This is the cover for one half of a flat slide mailer: two per mailer, 100,000 a year, kept dry. Distances are from its hinged edge, which lies flush over the tray's long edge when shut. The 338 mm tray's centre line is at 101 mm, where a second cover meets yours.

Slides 75 to 76.2 mm long lie loose in wells from 14.5 to 92.5 mm. Nothing may touch their cover glasses, 0.2 mm thick and up to 40 mm long at mid-slide, even upside down.

Cloth tape takes 8 mm of both faces at the hinge. Its 6.5 mm web must pass round the 3.5 mm tray, 0.2 mm of tape and your part, losing 0.63 mm in the bends. Your part also folds flat under the tray, which has a hollow there, 0.5 mm deep, from 25 to 91 mm with 3 mm slopes. A thumb must lift it with under 1 N. We press only straight lines, right across.

The hinge web sets the thickness: 6.5 - 3.5 - 0.2 - 0.63 leaves 2.17 mm, so I use 2 mm white-lined greyboard. It's blanked on a steel-rule die at 100 x 338 mm, which stops 1 mm short of the centre line. At about 47 g it lifts with some 0.24 N just inside the free edge.

To protect the specimens I press in a recess 0.5 mm deep, from 25.5 to 86.5 mm. Folded under, its raised back sits in the tray's hollow. Upside down, a slide rests on the flat borders by at least 3 mm, and the cover glass keeps 0.3 mm of air. The full depth runs from 28.5 to 83.5 mm, which covers a centred 40 mm glass wherever the slide has moved.

The slopes are 3 mm wide with a 2 mm inside radius, so the lining isn't bent sharply. The recess runs out at both ends, because our creases cross the whole sheet.

The part in build123d (millimetres):

```python
"""Flap, lying open with its inner face up: hinged edge at X = -50, free edge at X = 50, raised back on Z = 0."""

from build123d import *

BOARD = 2  # thickness of the greyboard
LENGTH = 338
FLAP_W = 100
SUNK, RAMP, PRESS_R = 0.5, 3, 2  # depth, width of each slope and its inside radius
RECESS_W = 61  # keeps the shut flap off the specimens
RECESS_BORDER = 13.5  # to the flap's free edge
RECESS = [(FLAP_W / 2 - RECESS_BORDER - RECESS_W, FLAP_W / 2 - RECESS_BORDER)]


def pressed_line(width, bands):
    # The middle of a board with sunk bands; they run through to both ends of the board
    low, high = BOARD / 2, BOARD / 2 + SUNK
    corners = [corner for start, end in bands
               for corner in [(start, high), (start + RAMP, low), (end - RAMP, low), (end, high)]]
    with BuildLine() as middle:
        FilletPolyline((-width / 2, high), *corners, (width / 2, high), radius=PRESS_R + BOARD / 2)
    return middle.line


with BuildPart() as flap:
    with BuildSketch(Plane.XZ):
        trace(pressed_line(FLAP_W, RECESS), line_width=BOARD)
    extrude(amount=LENGTH / 2, both=True)

result = flap.part
```
